Job: a slider that locks a relay socket to a 35 mm rail by one lip. It snaps over the lip by hand pressure and is drawn back only with a 3.5 x 0.6 mm screwdriver. 300,000 a year.

Datum: the wall of the rail recess is x 0, x points outward, and the foot's underside is z 0. The lip fills z 2.4 to 3.4, and its edge lies at x −0.7 to −0.1, depending on the rail.

The guide is 15.1 mm wide up to x 9.5, and 17.1 mm wide above ledges at z 1.45. From x 9.5 to 18.8 it is 18.6 mm wide. Its ceiling is z 3.4. A gate 6.1 mm wide leads out through the end wall, x 18.8 to 19.9.

Two springs, 2.2 mm across, press from the end wall at y ±4.15, z 2.1. They are 14 mm long at rest and give 11 N together, or 19.5 N after the full travel of 2.2 mm. The slider must not fall out.

The nose has a ramp of about 45° underneath, so the rail's lip pushes it aside as the socket is pressed on. Behind the lip a ledge reaches to x −1.9. The face above it rests at x −0.8, so even the narrowest rail meets it and is pressed. At 2.2 mm of travel the ledge has cleared the recess wall.

The springs lie in open troughs that start at x 4.8. The body ends at x 16.6, so the end wall stops it after 2.2 mm. A tail 5.8 mm wide passes the gate and carries an eye of 1.4 x 3.8 mm. The two webs beside the eye see 19.5 / 6.6 = 3 MPa.

Two wings run on the ledges. Their barbs bend in by 0.65 mm on fitting, about 1.5 x 1 x 0.65 / 7² = 2 % strain, and snap out behind x 9.5. That suits PA6, injection moulded.

CAD program (CadQuery, mm):

```python
"""Rail catch. A slider whose ramp rides over the rail's lip; only a blade in its eye draws it back."""

import cadquery as cq

PLAY = 0.15  # play a side where they slide
LENGTH = 75
NOTCH = (-17.6, 20.2)
RIB = 1.2
RAIL_FLOOR = 3.4
HOOK_TOP = 2.25
BASE_T = 1.1
FOOT_L = LENGTH / 2 + NOTCH[0] - BASE_T
CATCH_FACE, CATCH_TIP, CATCH_TRAVEL, CATCH_TOP, RAMP_TOP = -0.8, -1.9, 2.2, RAIL_FLOOR - 0.1, HOOK_TOP - 0.2
CATCH_HALF, WING_HALF, WING_Z, WING_END, WING_BARB = 7.4, 8.4, 1.5, 9.5, 0.8
TROUGH_HALF, TROUGH_Z, ARM_ROOT = 6.2, 1, 2.5
TAIL_HALF, TAIL_OUT, TAIL_EYE = 2.9, 3.5, (1.4, 3.8)  # the tail stands out of the far end, with an eye for a 3.5 x 0.6 blade
SPRING_D = 2.2
SPRING_FITTED = 14
SPRING_X = FOOT_L - SPRING_FITTED
SPRING_YS = [s * (TAIL_HALF + PLAY + SPRING_D / 2) for s in (1, -1)]


def box(x0, x1, y0, y1):
    """The corners of a rectangle."""
    return [(x0, y0), (x1, y0), (x1, y1), (x0, y1)]


def troughs():
    """The limits in x and y of the catch's spring troughs, and of the coring between them."""
    half, core = SPRING_D / 2 + PLAY, TAIL_EYE[1] / 2
    return [*[(SPRING_X, FOOT_L, y - half, y + half) for y in SPRING_YS], (RIB, FOOT_L, -core, core)]


tail_end = FOOT_L + BASE_T + TAIL_OUT
catch = (
    cq.Workplane("XZ")
    .polyline([(0, 0), (ARM_ROOT, 0), (ARM_ROOT, CATCH_TOP), (CATCH_FACE, CATCH_TOP), (CATCH_FACE, HOOK_TOP), (CATCH_TIP, HOOK_TOP), (CATCH_TIP, RAMP_TOP)])
    .close()
    .extrude(CATCH_HALF, both=True)
)

# Body, and tail with its eye
body = (
    cq.Workplane("XY")
    .polyline(box(ARM_ROOT, FOOT_L - CATCH_TRAVEL, -TROUGH_HALF, TROUGH_HALF))
    .close()
    .extrude(CATCH_TOP)
)
tail = (
    cq.Workplane("XY")
    .polyline(box(ARM_ROOT, tail_end, -TAIL_HALF, TAIL_HALF))
    .close()
    .moveTo(tail_end - RIB - TAIL_EYE[0] / 2, 0)
    .rect(*TAIL_EYE)
    .extrude(CATCH_TOP)
)
catch = catch.union(body).union(tail)

# Wings, whose barbs snap behind the guide
wing = (
    cq.Workplane("XY", origin=(0, 0, WING_Z))
    .polyline([(0, CATCH_HALF), (WING_END + 2, CATCH_HALF), (WING_END + 2, WING_HALF - 0.3), (WING_END + 0.5, WING_HALF + WING_BARB),
               (WING_END, WING_HALF + WING_BARB), (WING_END, WING_HALF), (0, WING_HALF)])
    .close()
    .extrude(CATCH_TOP - WING_Z)
)
catch = catch.union(wing).union(wing.mirror("XZ"))

for outline in troughs():
    catch = catch.cut(
        cq.Workplane("XY", origin=(0, 0, TROUGH_Z)).polyline(box(*outline)).close().extrude(CATCH_TOP)
    )

result = catch
```
